This part is cylinder, finger bearing and mount of a small air gripper. Stations run rearward from the line of its two finger pivots, 20 mm apart. Fingers 9.9 mm high turn there on 4 × 24 mm pins. A 7.9 mm rod with a U-cup 8 × 11 × 2.2 drives them by an upright drive pin, 4 × 9.8 mm, that enters with it through the finger slot from the front; its 19.9 mm piston carries a 20.7 mm O-ring, and the piston's front face travels between 18.35 and 22.5 mm. A plug, 19.9 mm with a 21.9 mm rear flange and an O-ring 17 × 1.5 that seals in the bore at 38.5 mm, fills 36 to 41.5 mm against a DIN 472 22 × 1 ring. On each side a magnetic switch 7 mm wide slides lengthwise, held by a clamp with 0.8 mm feet, 12.7 mm across. M5 air fittings enter from above. M4 screws enter the rear face on a 24 mm square, and the underside at 13 mm, 18 mm apart. Proof pressure is 1.05 MPa; 1,000 are made yearly.

The switches need undercut slots along both sides, so I extrude a 32 mm square in 6063-T6 with T-slots 10.4 mm wide at the mouth and 13 mm inside. Aluminium also lets the magnet's field through. Each piece is sawn to 51 mm, bored from the rear in one chucking, milled and hard anodised for the sliding piston and rod.

The finger slot is 10 mm high between cheeks 7.5 mm thick. Pins slip through the upper cheek (4.02 mm) and press into the lower (3.98 mm), where M3 set screws lock them. The packing's groove lies in the front wall, and a 9.8 mm collar on its cylinder side keeps the packing in.

The rear port would cut the piston's O-ring on its way in, so a 21 mm undercut lets the 20.7 mm ring pass. The wall there is 1.9 mm, and proof pressure stresses it to 1.05 × 10.5/1.9 = 5.8 MPa.

The part in CadQuery (millimetres):

```python
"""Body. Origin on the cylinder's axis, between the pivots."""

from math import radians, tan
import cadquery as cq

M3 = (3, 0.5, 2.5)
M4 = (4, 0.7, 3.3)
M5 = (5, 0.8, 4.2)
DRILL_POINT = 140
MOUTH = 0.2  # countersink beyond a thread's major diameter, a side
TAP_LEAD = 2  # pitches that a tap's tip goes beyond the full thread
LEAD_IN, EDGE_BREAK = 0.3, 0.15
BODY = 32
BODY_CORNER = 0.4
NOSE_Y, SHOULDER_Y, REAR_Y = -7, 7.5, 44
NOSE_H = 25
SLOT_H = 10
SLOT_LEAD = 1  # at both sides the finger slot flares over this length to the T-slot's mouth
PIVOT_X = 10
PIN_HOLE, PIN_SEAT = 4.02, 3.98  # a pivot pin slips through the upper cheek and is pressed into the lower
LOCK_Z = -9  # set screws that lock the pivot pins
LOCK_TAPPED, LOCK_DRILLED = 6.2, 7.2
TEE_MOUTH, TEE_WIDE = 10.4, 13
TEE_FLOOR_X, TEE_LIP_X = 12.4, 13.5
TEE_CORNER = 0.3
PORTS = [(-6, 18), (6, 34.5)]  # shut, open
SPOT_D, SPOT_DEEP, PORT_MOUTH = 9, 0.3, 0.4
PORT_THREAD, PORT_DRILLED = 4.5, 10  # the tap drill runs on into the cylinder, clear of the O-rings' tracks
PORT_TAPPED = PORT_THREAD + TAP_LEAD * M5[1]
REAR_PITCH = 24  # a square in the rear face
REAR_THREAD, REAR_DRILLED = 8, 11
FOOT_PITCH, FOOT_Y = 18, 13  # a pair in the underside
FOOT_THREAD, FOOT_DRILLED = 6, 9
REAR_TAPPED, FOOT_TAPPED = REAR_THREAD + TAP_LEAD * M4[1], FOOT_THREAD + TAP_LEAD * M4[1]
SEAT_D, SEAT_DEEP = 22, 3.6
RING_GROOVE_D, RING_GROOVE_W, RING_EDGE = 23, 1.1, 1.5
RING_T = 1
BORE = 20
ROD_HOLE = 8
SEAL_LEAD, SEAL_LEAD_ANGLE = 1, 20
SEAL_MOUTH = BORE + 2 * SEAL_LEAD * tan(radians(SEAL_LEAD_ANGLE))
RELIEF_Y, RELIEF_D, RELIEF_L = PORTS[1][1], 21, 4.4  # an undercut, in which the piston's O-ring (20.7) clears the rear port
ROD_LEAD, ROD_LEAD_ANGLE = 0.7, 30
OPEN_TRAVEL, SHUT_TRAVEL = 3.25, 0.9  # 18 degrees out and 5 in
PACKING_GROOVE_D, PACKING_GROOVE_W = 11, 2.5
KEEPER_D, KEEPER_T, KEEPER_LEAD = 9.8, 1.3, 1  # the collar
PLUG_L = 5.5
PISTON_L = 13.5
RING_Y = REAR_Y - RING_EDGE - RING_T
PLUG_Y = RING_Y - PLUG_L
PISTON_Y = PLUG_Y - SHUT_TRAVEL - PISTON_L
BORE_FLOOR_Y = PISTON_Y - OPEN_TRAVEL
PACKING_Y = BORE_FLOOR_Y - KEEPER_T - PACKING_GROOVE_W


def point_height(d):
    """How far a drill's point runs on beyond its full diameter."""
    return d / 2 / tan(radians(DRILL_POINT / 2))


def tapped_hole(thread, tapped, drilled, mouth=MOUTH):
    """The room of a blind tapped hole with its countersink, from z = 0 downward."""
    major, core = thread[0] / 2, thread[2] / 2
    return (
        cq.Workplane("XZ")
        .polyline([(0, 0), (0, -drilled - point_height(2 * core)), (core, -drilled), (core, -tapped),
                   (major, -tapped), (major, -mouth), (major + mouth, 0)])
        .close()
        .revolve(360, (0, 0, 0), (0, 1, 0))
    )


def through_hole(d, length, top):
    """The room of a through hole along z, with a countersink at its top."""
    r, end = d / 2, length / 2
    return (
        cq.Workplane("XZ")
        .polyline([(0, -end), (r, -end), (r, end - top), (r + top, end), (0, end)])
        .close()
        .revolve(360, (0, 0, 0), (0, 1, 0))
    )


port, rear, foot = (tapped_hole(M5, PORT_TAPPED, PORT_DRILLED, PORT_MOUTH), tapped_hole(M4, REAR_TAPPED, REAR_DRILLED),
                    tapped_hole(M4, FOOT_TAPPED, FOOT_DRILLED))
cheek = NOSE_H / 2
lock, slip, seat = (tapped_hole(M3, LOCK_TAPPED, LOCK_DRILLED), through_hole(PIN_HOLE, cheek, LEAD_IN),
                    through_hole(PIN_SEAT, cheek, EDGE_BREAK))
seat_y, groove_y, keeper_y = REAR_Y - SEAT_DEEP, REAR_Y - RING_EDGE, BORE_FLOOR_Y - KEEPER_T
flare, slope = TEE_FLOOR_X - SLOT_LEAD, tan(radians(ROD_LEAD_ANGLE))
length = REAR_Y - NOSE_Y

# The extruded section: a square with a T-slot in each side
rear_plane = cq.Workplane("XZ", origin=(0, REAR_Y, 0))
tee_wide = (
    rear_plane.rarray(TEE_FLOOR_X + TEE_LIP_X, 1, 2, 1)
    .rect(TEE_LIP_X - TEE_FLOOR_X, TEE_WIDE)
    .extrude(length)
)
tee_mouth = (
    rear_plane.rarray(TEE_LIP_X + BODY / 2, 1, 2, 1)
    .rect(BODY / 2 - TEE_LIP_X, TEE_MOUTH)
    .extrude(length)
)
body = (
    cq.Workplane("XZ", origin=(0, REAR_Y, 0))
    .rect(BODY, BODY)
    .extrude(length)
    .edges("|Y")
    .fillet(BODY_CORNER)
    .cut(tee_wide)
    .cut(tee_mouth)
    .edges("|Y")
    .filter(lambda e: abs(e.Center().z) < TEE_WIDE)
    .fillet(TEE_CORNER)
)

# Nose: a step on each broad face, and the finger slot with its flared sides
steps = (
    cq.Workplane("XZ", origin=(0, SHOULDER_Y, 0))
    .rarray(1, NOSE_H + BODY, 1, 2)
    .rect(BODY, BODY)
    .extrude(SHOULDER_Y - NOSE_Y)
)
slot = (
    cq.Workplane("XZ", origin=(0, SHOULDER_Y, 0))
    .polyline([(-TEE_FLOOR_X, -TEE_MOUTH / 2), (-flare, -SLOT_H / 2), (flare, -SLOT_H / 2), (TEE_FLOOR_X, -TEE_MOUTH / 2),
               (TEE_FLOOR_X, TEE_MOUTH / 2), (flare, SLOT_H / 2), (-flare, SLOT_H / 2), (-TEE_FLOOR_X, TEE_MOUTH / 2)])
    .close()
    .extrude(SHOULDER_Y - NOSE_Y)
)
body = body.cut(steps).cut(slot)

# The slot's lead-in for the drive pin
body = body.cut(
    cq.Workplane("YZ", origin=(0, NOSE_Y, 0))
    .polygon(4, SLOT_H + 2 * LEAD_IN)
    .extrude(BODY / 2, both=True)
)

# Rod guide, packing groove and its collar; bore with its undercut; plug seat and ring groove
body = body.cut(
    cq.Workplane("XY")
    .polyline([
        (0, SHOULDER_Y), (ROD_HOLE / 2 + ROD_LEAD * slope, SHOULDER_Y), (ROD_HOLE / 2, SHOULDER_Y + ROD_LEAD),
        (ROD_HOLE / 2, PACKING_Y), (PACKING_GROOVE_D / 2, PACKING_Y), (PACKING_GROOVE_D / 2, keeper_y),
        (KEEPER_D / 2, keeper_y), (KEEPER_D / 2, BORE_FLOOR_Y - KEEPER_LEAD), (KEEPER_D / 2 + KEEPER_LEAD * slope, BORE_FLOOR_Y),
        (BORE / 2, BORE_FLOOR_Y), (BORE / 2, RELIEF_Y - RELIEF_L / 2 - SEAL_LEAD), (RELIEF_D / 2, RELIEF_Y - RELIEF_L / 2),
        (RELIEF_D / 2, RELIEF_Y + RELIEF_L / 2), (BORE / 2, RELIEF_Y + RELIEF_L / 2 + SEAL_LEAD),
        (BORE / 2, seat_y - SEAL_LEAD), (SEAL_MOUTH / 2, seat_y),
        (SEAT_D / 2, seat_y), (SEAT_D / 2, groove_y - RING_GROOVE_W), (RING_GROOVE_D / 2, groove_y - RING_GROOVE_W),
        (RING_GROOVE_D / 2, groove_y), (SEAT_D / 2, groove_y), (SEAT_D / 2, REAR_Y - LEAD_IN),
        (SEAT_D / 2 + LEAD_IN, REAR_Y), (0, REAR_Y),
    ])
    .close()
    .revolve(360, (0, 0, 0), (0, 1, 0))
)

# Ports
ports = cq.Workplane("XY", origin=(0, 0, BODY / 2 - SPOT_DEEP)).pushPoints(PORTS)
body = body.cut(ports.circle(SPOT_D / 2).extrude(SPOT_DEEP)).cut(ports.eachpoint(port, True))

# Mounting threads in the rear face and the underside
rear_face = cq.Workplane(cq.Plane((0, REAR_Y, 0), (1, 0, 0), (0, 1, 0)))
underside = cq.Workplane(cq.Plane((0, FOOT_Y, -BODY / 2), (1, 0, 0), (0, 0, -1)))
body = body.cut(rear_face.rarray(REAR_PITCH, REAR_PITCH, 2, 2).eachpoint(rear, True))
body = body.cut(underside.rarray(FOOT_PITCH, 1, 2, 1).eachpoint(foot, True))

# Pivot holes and their set screws
nose_face = cq.Workplane("XZ", origin=(0, NOSE_Y, LOCK_Z))
upper_cheek = cq.Workplane("XY", origin=(0, 0, cheek / 2))
lower_cheek = cq.Workplane(cq.Plane((0, 0, -cheek / 2), (1, 0, 0), (0, 0, -1)))
body = body.cut(nose_face.rarray(2 * PIVOT_X, 1, 2, 1).eachpoint(lock, True))
body = body.cut(upper_cheek.rarray(2 * PIVOT_X, 1, 2, 1).eachpoint(slip, True))
body = body.cut(lower_cheek.rarray(2 * PIVOT_X, 1, 2, 1).eachpoint(seat, True))

result = body
```
